A small gear train in a toy robot's foot needs its lid, 400,000 a year, to hold the shafts' outer ends and keep dirt out. From the wheel axle's line and the flat joint with the base, which is 47.6 × 21.2 mm with rounded ends and begins 10.6 mm before the axle, the 2 mm axle end reaches up 10.6 mm; 2 mm fixed pins at 10.75 and 21 mm along reach 10.8; gears of 8.8, 8.3 and 7.3 mm radius on these three end at 8.5, 8.5 and 5.9 mm; a motor pinion of 2.6 mm radius at 30 mm ends at 8.9; and the base has 2.6 mm holes at 18 mm along, 10.4 to each side. The foot's shell locates the lid by 4.7 mm sockets over the axle and the second pin, from 10.25 mm up and 2.2 deep, the floor is 12 mm from the axle, and tooth forces stay near 3 N.

The forces are small, so the lid is shaped by running fits and room. It is moulded in acetal, in which the steel axle can turn without a bush.

The wall is 1.2 mm thick and follows the base's outline, which leaves about 0.5 mm round the largest gear and, as the train rises at 28° from the axle to the motor, 1.3 mm to the floor. The roof's inside is at 8.9 mm. That is just where the pinion ends, so a small dome over the pinion gives it another 1.1 mm.

Three tubes hang from the roof. Each ends 0.15 mm above its gear and so sets the end play. Their bores are 2.15 mm for the turning axle and 2.05 mm for the fixed pins, and they stay closed at the top against dirt.

On the outside the tubes go on as 4.6 mm bosses, two of which enter the shell's sockets. Posts at the two hole positions are cored for 2.3 mm tapping screws from the base side.

The part in FreeCAD (millimetres):

```python
"""Gearbox cover. x runs from the axle toward the motor, and z = 0 lies 5.8 below the joint with the base."""

import FreeCAD as App
import Part
from FreeCAD import Vector
from math import radians, tan

RIB = 1.2
RIB_DRAFT, ROUND_DRAFT, PIN_DRAFT = 0.7, 1.2, 0.6  # of ribs, round bosses and pins
PILOT_D = 1.9
POST_D = 5
FAR = 300
MODULE = 0.5
GEAR_W = 2.2
END_PLAY = 0.15
STAGES = [(8, 28), (9, 32), (9, 34)]
LAYERS = [6.9, 9.5, 12.1]
SHAFTS = [0]  # axle, second gear, first gear, motor
for stage in STAGES[::-1]:
    SHAFTS.append(SHAFTS[-1] + MODULE * sum(stage) / 2)
SHAFT_D = 2
CASE_R, CASE_FLOOR, CASE_ROOF, CASE_TOP, CASE_BOSS = 10.6, 5.8, 14.7, 16, 17.8
CASE_SCREWS = [(18, 10.4), (18, -10.4)]
UP = Vector(0, 0, 1)


def edges_at(shape, z):
    """The edges centred at height z."""
    return [e for e in shape.Edges if abs(e.CenterOfMass.z - z) < 0.01]


def outline(inset, h):
    """The closed wire of the case's rounded outline, moved inward, at height h."""
    x0, x1 = -CASE_R + inset, SHAFTS[3] + 7 - inset
    y = CASE_R - inset
    r = CASE_R - 0.3 - inset
    return Part.Wire([
        Part.makeLine(Vector(x0 + r, -y, h), Vector(x1 - r, -y, h)),
        Part.makeCircle(r, Vector(x1 - r, -y + r, h), UP, 270, 360),
        Part.makeLine(Vector(x1, -y + r, h), Vector(x1, y - r, h)),
        Part.makeCircle(r, Vector(x1 - r, y - r, h), UP, 0, 90),
        Part.makeLine(Vector(x1 - r, y, h), Vector(x0 + r, y, h)),
        Part.makeCircle(r, Vector(x0 + r, y - r, h), UP, 90, 180),
        Part.makeLine(Vector(x0, y - r, h), Vector(x0, -y + r, h)),
        Part.makeCircle(r, Vector(x0 + r, -y + r, h), UP, 180, 270),
    ])


def prism(wall, tip, edge):
    """The case's outline, wall further in, drawn up to tip, narrowing by the draft, with the tip's edge rounded. It runs on past the floor."""
    slope = tan(radians(RIB_DRAFT))
    wires = [outline(wall + slope * (h - CASE_FLOOR), h) for h in (CASE_FLOOR - 1, tip)]
    solid = Part.makeLoft(wires, True, True)
    return solid.makeFillet(edge, edges_at(solid, tip))


def rod(at, d, base, tip, draft):
    """A round rod, d across at its base; a draft narrows it toward its tip, a negative one widens it."""
    height = tip - base
    cone = Part.makeCone(d / 2, d / 2 - height * tan(radians(draft)), height, Vector(*at, base))
    return cone.rotated(Vector(*at, 0), UP, 90)  # keeps the seam off the case's side walls


def boss(at, r, base, tip, edge):
    """A round boss of radius r at its tip."""
    solid = rod(at, 2 * (r + (tip - base) * tan(radians(ROUND_DRAFT))), base, tip, ROUND_DRAFT)
    return solid.makeFillet(edge, edges_at(solid, tip))


def post(at, seat, depth):
    """A screw post that ends at the seat, and its core to depth."""
    r = PILOT_D / 2
    core = [
        Part.makeCone(r + 0.45, r, 0.6, Vector(*at, seat - 0.2)),
        Part.makeCone(r, r - depth * tan(radians(PIN_DRAFT)), depth - 0.4, Vector(*at, seat + 0.4)),
    ]
    return rod(at, POST_D, seat, seat + 40, -PIN_DRAFT), core


def bearing(at, d, mouth, depth, outer):
    """A tube from the wall to its mouth, and its chamfered bore for a pin."""
    r = d / 2
    bore = [
        Part.makeCone(r + 0.5, r, 0.5, Vector(*at, mouth - 0.2)),
        Part.makeCylinder(r, depth - 0.3, Vector(*at, mouth + 0.3)),
    ]
    return rod(at, outer, mouth, mouth + 40, -ROUND_DRAFT), bore


def gearbox_cover():
    motor = (SHAFTS[3], 0)

    bosses = [rod(at, POST_D + 0.2, CASE_FLOOR - 0.8, CASE_TOP - 1.2, PIN_DRAFT) for at in CASE_SCREWS]
    for x in SHAFTS[:3]:
        cylinder = Part.makeCylinder(2.3, CASE_BOSS - CASE_TOP + 1, Vector(x, 0, CASE_TOP - 1))
        bosses.append(cylinder.makeChamfer(0.3, edges_at(cylinder, CASE_BOSS)))
    bosses.append(boss(motor, 4.6, CASE_TOP - 1, CASE_TOP + 1, 1))  # over the pinion
    outside = prism(0, CASE_TOP, 1.8).multiFuse(bosses).removeSplitter()

    room = prism(RIB, CASE_ROOF, 0.6)
    room = room.fuse(boss(motor, 4.6 - RIB, CASE_ROOF - 1, CASE_TOP + 1 - RIB, 0.3)).removeSplitter()
    holes = []
    for at in CASE_SCREWS:
        solid, core = post(at, CASE_FLOOR, 7.8)
        room = room.cut(solid)
        holes += core
    for x, top in zip(SHAFTS, (LAYERS[2], LAYERS[2], LAYERS[1])):
        d = SHAFT_D + (0.15 if x == 0 else 0.05)
        solid, bore = bearing((x, 0), d, top + GEAR_W + END_PLAY, CASE_BOSS - 1 - top - GEAR_W, 4.4)
        room = room.cut(solid)
        holes += bore

    below = Part.makeBox(2 * FAR, 2 * FAR, FAR, Vector(-FAR, -FAR, CASE_FLOOR - FAR))
    cover = outside.cut(below).cut(room)
    for hole in holes:
        cover = cover.cut(hole)
    return cover.removeSplitter()


result = gearbox_cover()
Part.show(result)
```
